This part holds the inner end of a drone's arm between two flat frame plates, each 3 mm thick, with a gap of 40 mm. The arm is a 30 mm tube lying midway between them. Take the datum on the tube's axis at the middle of the part, with x along the arm, outward to the rotor.

Each plate is screwed on by six M3 screws at x = -21, 0 and 21, y = ±20. Two 4 × 8 mm dowels at x = -16 and 6, y = 0 stand 2.2 mm out of the bottom into the lower plate. Their inner tips enter holes in the tube's lower wall.

A rotor lifts with up to 150 N, 545 mm out from the datum. The tube is never taken out in service. Rain and spray reach the part. We need 4,000 a year, one design for all four arms.

The load is 150 N × 545 mm = 82 N m, and the plates take it as a pair of forces 43 mm apart, about 1.9 kN each. The shape that carries this is the same all along the tube, so I extrude it in 6061-T6 and saw it into 52 mm lengths.

The section is a 35 mm ring, with 4 mm webs running out to four feet. The feet are 8 mm wide and 7 mm high, so each M3 screw has 7 mm of thread. A rib 8 mm wide under the ring gives the dowels their depth.

Since the tube stays in for good, I bond it. The bore is machined to 30.3 mm, which leaves 0.15 mm of adhesive all round, and its outer end is chamfered. The dowel holes run through into the bore at 3.98 mm, a press fit, so the same two pins locate the part on the plate and key the tube.

CAD program (CadQuery, mm):

```python
"""Root clamp."""

import cadquery as cq

FRAME_GAP = 40
DOWEL_D = 4
ROOT_L, ROOT_W, ROOT_BOLT_PITCH, ROOT_BOLT_Y = 52, 48, 21, 20
ROOT_RING_D, ROOT_FOOT, ROOT_WEB, ROOT_WEB_ANGLE, ROOT_DOWELS = 35, (8, 7), 4, 42, (-16, 6)  # one extrusion, with the arm's tube bonded and pinned in it
ROOT_ROWS = [k * ROOT_BOLT_PITCH for k in (-1, 0, 1)]
TUBE_D = 30
PIN_PRESS = 0.02
BOND_BORE = TUBE_D + 0.3
SIDES = (-1, 1)
ROOT_BOLTS = [(x, s * ROOT_BOLT_Y) for x in ROOT_ROWS for s in SIDES]


def root_section(bore):
    """A ring on four feet, with a rib below for the dowels."""
    width, height = ROOT_FOOT
    section = cq.Sketch().circle(ROOT_RING_D / 2)
    for s in SIDES:
        section = section.rect(ROOT_W, ROOT_WEB, angle=s * ROOT_WEB_ANGLE)
    return (
        section
        .rarray(ROOT_W - width, FRAME_GAP - height, 2, 2)
        .rect(width, height)
        .reset()
        .push([(0, -FRAME_GAP / 4)])
        .rect(2 * DOWEL_D, FRAME_GAP / 2)
        .reset()
        .clean()
        .vertices()
        .fillet(0.5)
        .reset()
        .circle(bore / 2, mode="s")
    )


bolts = (
    cq.Workplane("XY")
    .pushPoints(ROOT_BOLTS)
    .circle(1.5)
    .extrude(FRAME_GAP, both=True)
)
dowels = (
    cq.Workplane("XY")
    .pushPoints([(x, 0) for x in ROOT_DOWELS])
    .circle((DOWEL_D - PIN_PRESS) / 2)
    .extrude(-FRAME_GAP)
)

result = (
    cq.Workplane("YZ", origin=(-ROOT_L / 2, 0, 0))
    .placeSketch(root_section(BOND_BORE))
    .extrude(ROOT_L)
    .faces(">X")
    .edges(cq.selectors.RadiusNthSelector(1))  # the mouth of the bore
    .chamfer(0.5)
    .cut(bolts)
    .cut(dowels)
)
```
